- Seals the foot of a small hollow connector block on top of a motor's rear casting, to IP67. Oil mist outside, about 100 °C.
- Datum: centre of the joint.
- Casting: milled flat, 44 mm square, with a 12 mm hole in the middle.
- Block foot: 41.5 mm square with 2.5 mm corners. Its outer wall is 3.2 mm thick, with a pillar in each corner.
- Four M3 screws on a 31 mm square pass through the joint. The fitted gap is 0.8 mm.
- Two leads, 1.8 mm thick and side by side, come up through the hole. Its metal edge must not chafe them.
- 2,000 a year.

The joint is flat and the rubber has to stand oil, so I cut it from nitrile sheet on a steel-rule die. The heat is near the top of what nitrile takes for long, so the gasket is renewed whenever the joint is opened.

Sheet 1 mm thick, closed to 0.8, is squeezed by 20 %. The outline follows the block's foot, which makes full use of the narrow wall. The screw holes are 3.4 mm and leave about 3.5 mm of rubber outside them.

I do not cut out the middle. The sheet runs across the hollow and has only an 8 mm eye for the leads. Over the 12 mm hole that leaves a 2 mm lip of rubber all round, which serves as a grommet and saves a separate one.

The part in CadQuery (millimetres):

```python
"""Block gasket."""

import cadquery as cq

CLEAR = {2: 2.2, 2.5: 2.9, 3: 3.4, 4: 4.5, 5: 5.5, 6: 6.6, 8: 9, 10: 11}  # ISO 273
GASKET_T = 1
BLOCK_W = 41.5
BLOCK_ROUND = 2.5
BLOCK_SCREWS = 31
LEAD_EYE_D = 8


def square_of(side):
    return [(x * side / 2, y * side / 2) for x, y in ((1, 1), (-1, 1), (-1, -1), (1, -1))]


gasket = (
    cq.Workplane("XY")
    .rect(BLOCK_W, BLOCK_W)
    .extrude(GASKET_T)
    .edges("|Z")
    .fillet(BLOCK_ROUND)
)
gasket = gasket.cut(cq.Workplane("XY").circle(LEAD_EYE_D / 2).extrude(GASKET_T))
gasket = gasket.cut(
    cq.Workplane("XY").pushPoints(square_of(BLOCK_SCREWS)).circle(CLEAR[3] / 2).extrude(GASKET_T)
)

result = gasket
```
